We need the driven pulley for a small belt drive inside a robot's elbow, 300 a year.

- Belt: HTD 3M, 6 mm wide, 165 mm long, from a 24-tooth motor pulley at 37 mm centres. Reduction 1.5:1.
- Shaft: hardened and hollow, 19.53 mm outside and 17 mm inside, with an 11 mm long seat that ends flush with the shaft's free end. A key or cross hole would break into the cable tube's room.
- The belt's near edge runs 1.5 mm in from that free end.
- The motor pulley's flange already stops the belt from wandering toward the free end. Nothing stops it the other way.

Peak torque is 0.8 Nm, in both directions, at 2400 rpm. The space is dry and closed, and the belt is slipped on sideways after both pulleys are fitted.

A 1.5:1 ratio from 24 teeth gives 36, with an outside diameter of 36 × 3 / π − 0.76 = 33.62 mm. I turn the pulley from 7075-T6 and mill the 36 round-bottomed gaps.

With no key allowed, it is pressed on. The 19.5 mm bore has 0.03 mm interference, which gives about 20 MPa on the thin shaft. Over 11 mm of length that holds 20 × π × 19.5 × 11 × 0.12 × 9.75 = 16 Nm, twenty times the peak.

There is one flange, 38 mm across and 1 mm thick, on the side away from the free end. Together with the motor pulley's flange it keeps the belt in place, and the open side lets the belt slip on. The teeth are 8.5 mm long, so the 6 mm belt has 1 mm to the flange and 1.5 mm to the open end. Behind the flange is a short 28 mm nose.

CAD program (FreeCAD, mm):

```python
"""Large pulley. Z is its axis: z = 0 is the end of the nose, and z = 11 lies flush with the shaft's free end."""

from math import pi
import FreeCAD as App
import Part
from FreeCAD import Vector

TWIST_PULLEY_SEAT = 19.5
BELT_PITCH = 3
PITCH_LINE = 0.38
LARGE_TEETH = 36
PULLEY_W, PULLEY_FLANGE, TOOTH_GAP, TOOTH_DEEP = 11, 1, 2, 1.3
PULLEY_NOSE = 1.5
NOSE_D = 28
EDGE = 0.3


def pulley_d(teeth):
    return round(teeth * BELT_PITCH / pi - 2 * PITCH_LINE, 2)


rim = PULLEY_NOSE + PULLEY_FLANGE
nose_r = NOSE_D / 2
flange_r = round(pulley_d(LARGE_TEETH) + 4) / 2
tooth_r = pulley_d(LARGE_TEETH) / 2
bore_r = TWIST_PULLEY_SEAT / 2

# Half section (radius, z), with its chamfers
section = [
    (bore_r + EDGE, 0),
    (nose_r - EDGE, 0),
    (nose_r, EDGE),
    (nose_r, PULLEY_NOSE),
    (flange_r - EDGE, PULLEY_NOSE),
    (flange_r, PULLEY_NOSE + EDGE),
    (flange_r, rim - EDGE),
    (flange_r - EDGE, rim),
    (tooth_r, rim),
    (tooth_r, PULLEY_W - EDGE),
    (tooth_r - EDGE, PULLEY_W),
    (bore_r + EDGE, PULLEY_W),
    (bore_r, PULLEY_W - EDGE),
    (bore_r, EDGE),
]
points = [Vector(r, 0, z) for r, z in section]
body = Part.Face(Part.makePolygon(points + points[:1])).revolve(Vector(0, 0, 0), Vector(0, 0, 1), 360)
# The seam of the turned faces lies in a gap
body.rotate(Vector(0, 0, 0), Vector(0, 0, 1), 180 / LARGE_TEETH)

# The round-bottomed gaps of a timing pulley; a tooth stands on X
gap_r = TOOTH_GAP / 2
gap_x = tooth_r - TOOTH_DEEP + gap_r
a = Vector(gap_x, gap_r, rim)
b = Vector(gap_x, -gap_r, rim)
c = Vector(gap_x + 2, -gap_r, rim)
d = Vector(gap_x + 2, gap_r, rim)
profile = Part.Wire([
    Part.Arc(a, Vector(gap_x - gap_r, 0, rim), b).toShape(),
    Part.LineSegment(b, c).toShape(),
    Part.LineSegment(c, d).toShape(),
    Part.LineSegment(d, a).toShape(),
])
gap = Part.Face(profile).extrude(Vector(0, 0, PULLEY_W - rim))
gaps = [
    gap.rotated(Vector(0, 0, 0), Vector(0, 0, 1), 360 * (k + 0.5) / LARGE_TEETH)
    for k in range(LARGE_TEETH)
]

result = body.cut(gaps).removeSplitter()
Part.show(result)
```
